- This small gear takes the angle of a gripper's output shaft to a sensing wheel.
- Datum: the top of the housing deck through which the shaft comes up.
- Shaft end: 4.98 mm in diameter, plain, rising to 3.5 mm above the deck. The hole around it is 10.5 mm wide.
- Sensing wheel: 36 teeth, module 0.5, 20°, axis 14 mm away, teeth from 0.5 to 4.5 mm. It carries a magnet that a sensor reads.
- Load: only the friction of that wheel; at most 170 rpm and 1.5 turns each way.
- The gear goes on last, from above, with the shaft in place.
- 40 a year.

A distance of 14 mm to a 36-tooth wheel gives 20 teeth. The load is mere friction, so strength decides nothing. Aluminium 7075 adds no magnetic material beside the sensor's magnet. The gear is turned and then hobbed.

The shaft end is plain and the gear is fitted last, so it is bonded. The bore is 5.05 mm, which leaves 0.07 mm on the diameter for adhesive.

The bore is blind, 3 mm deep. Its floor lands on the end of the shaft and sets the gear's height without a shoulder or a gauge: the teeth stand from 0.5 to 4.5 mm, level with the wheel's. They also stay 0.5 mm above the deck, which matters because the 11 mm tip circle is wider than the hole below.

A 3 mm hole through the last millimetre lets air and spare adhesive out. Between bore and tooth root 1.85 mm of wall remains.

The model, in CadQuery:

```python
"""Encoder pinion. Z = 0 is its lower face, 0.5 mm above the top of the deck."""

import math
import cadquery as cq

SLIP = 0.02
SEAL_ID = 9
RACK_T = 5
PRESSURE_ANGLE, BACKLASH = 20, 0.06
RACK_PINION = (0.8, 14, 0.3)
ENCODER_PINION = (0.5, 20, 0)
OUTPUT_SHAFT = [(RACK_PINION, RACK_T), (SEAL_ID, 5), (8, 6, -SLIP), (7, 10, -SLIP), (6.4, 10), (5, 9.5, -SLIP)]
ENCODER_FACE, ENCODER_SEAT, ENCODER_VENT = 4, 3, 3


def tip_diameter(gear):
    return gear[0] * (gear[1] + 2 + 2 * gear[2])


def gear_face(gear):
    """Involute teeth, one of them on +X."""
    module, teeth, shift = gear
    alpha, pitch_r = math.radians(PRESSURE_ANGLE), module * teeth / 2
    base, tip = pitch_r * math.cos(alpha), tip_diameter(gear) / 2
    root = tip - 2.25 * module
    involute = lambda a: math.tan(a) - a
    at_base = (module * (math.pi / 2 + 2 * shift * math.tan(alpha)) - BACKLASH) / (2 * pitch_r) + involute(alpha)
    half = lambda r: at_base - involute(math.acos(min(base / r, 1)))
    point = lambda r, a: (r * math.cos(a), r * math.sin(a))
    low, step = max(base, root), math.tau / teeth
    middle = (2 * low + tip) / 3
    sketch = cq.Workplane("XY").moveTo(*point(root, -half(root)))
    for a in (k * step for k in range(teeth)):
        if root < base:
            sketch = sketch.lineTo(*point(base, a - at_base))
        sketch = (
            sketch
            .threePointArc(point(middle, a - half(middle)), point(tip, a - half(tip)))
            .threePointArc(point(tip, a), point(tip, a + half(tip)))
            .threePointArc(point(middle, a + half(middle)), point(low, a + half(low)))
        )
        if root < base:
            sketch = sketch.lineTo(*point(root, a + at_base))
        sketch = sketch.threePointArc(point(root, a + step / 2), point(root, a + step - half(root)))
    return sketch.close()


ENCODER_BORE = OUTPUT_SHAFT[-1][0] + 0.05

result = (
    gear_face(ENCODER_PINION)
    .extrude(ENCODER_FACE)
    .faces("<Z")
    .workplane(origin=(0, 0, 0))
    .cboreHole(ENCODER_VENT, ENCODER_BORE, ENCODER_SEAT)
)
```
